A serving robot's base has a 3 mm floor plate and, above it, a parallel 2 mm deck. The facing surfaces are 153 mm apart. On each side, behind the middle, we need a support that holds this distance and passes load down from the foot of an upright, whose 6 mm sole lies on the deck.

Sole, deck and plate each have a hole for an M6 screw on one vertical line. The deck's and plate's holes are 6.6 mm; the sole's is countersunk.

Above the deck stand 43 kg with food. Half of that at 3 g gives about 630 N downward on one support. A person pulling at the top of the robot can lift it with up to 200 N. Indoors, dry. We need 6,000 a year.

The length is the whole job: 153 mm between two square faces. A round bar faced at both ends gives that in one turning job, so I take 16 mm drawn 6061-T6, which needs no plating indoors.

Each end is tapped M6. An M6 x 20 countersunk screw through sole and deck reaches 12 mm in; an M6 x 16 through the plate reaches 13 mm. Threads 18 mm deep leave room beyond both tips and 117 mm between the two threads.

The 16 mm diameter leaves 5 mm of metal round the thread and a broad ring to stand on. At the threaded section the load gives 630 N / 173 mm² = 3.6 MPa, so strength does not set the size. Both rims have a 0.5 mm chamfer, which keeps burrs off the seating faces.

The model, in build123d:

```python
"""Post."""

import math
from build123d import *

PLATE_Z = 38
PLATE_T = 3
PLATE_TOP = PLATE_Z + PLATE_T
DECK_TOP = 196
DECK_T = 2
POST_D, POST_L, POST_THREAD = 16, DECK_TOP - DECK_T - PLATE_TOP, 18
BASED = (Align.CENTER, Align.CENTER, Align.MIN)
UP = (0, 0, 1)
DOWN = (0, 0, -1)


def facing(point, way):
    """A place whose z looks that way."""
    return Plane(point, x_dir=(0, 1, 0) if way[0] else (1, 0, 0), z_dir=way).location


def turning(corners):
    return math.copysign(1, sum(a[0] * b[1] - a[1] * b[0] for a, b in zip(corners, [*corners[1:], corners[0]])))


def outline(corners):
    """A face through corners (u, v) or (u, v, radius)."""
    with BuildSketch() as sketch:
        Polygon(*(p[:2] for p in corners[::int(turning(corners))]), align=None)
        for radius in sorted({p[2] for p in corners if p[2:] and p[2]}):
            fillet([sketch.vertices().sort_by_distance((*p[:2], 0))[0] for p in corners if p[2:] and p[2] == radius], radius)
    return sketch.sketch


def turned(profile):
    """A body of revolution about z through corners (r, z) or (r, z, radius)."""
    with BuildPart() as body:
        with BuildSketch(Plane.XZ):
            add(outline(profile))
        revolve(axis=Axis.Z)
    return body.part


def pattern(feature, places, mode=Mode.ADD):
    """Repeats a feature in the part that is being built."""
    add([(p if isinstance(p, Location) else Pos(*p)) * feature for p in places], mode=mode)


def tap_blind(places, d, depth):
    """Tapped holes that end in the drill's point."""
    pattern(turned([(0, 1), (d / 2, 1), (d / 2, -depth), (0, -depth - 0.3 * d)]), places, Mode.SUBTRACT)


with BuildPart() as post:
    Cylinder(POST_D / 2, POST_L, align=BASED)
    chamfer(post.edges().filter_by(GeomType.CIRCLE), 0.5)
    tap_blind([facing((0, 0, POST_L), UP), facing((0, 0, 0), DOWN)], 6, POST_THREAD)

result = post.part
```
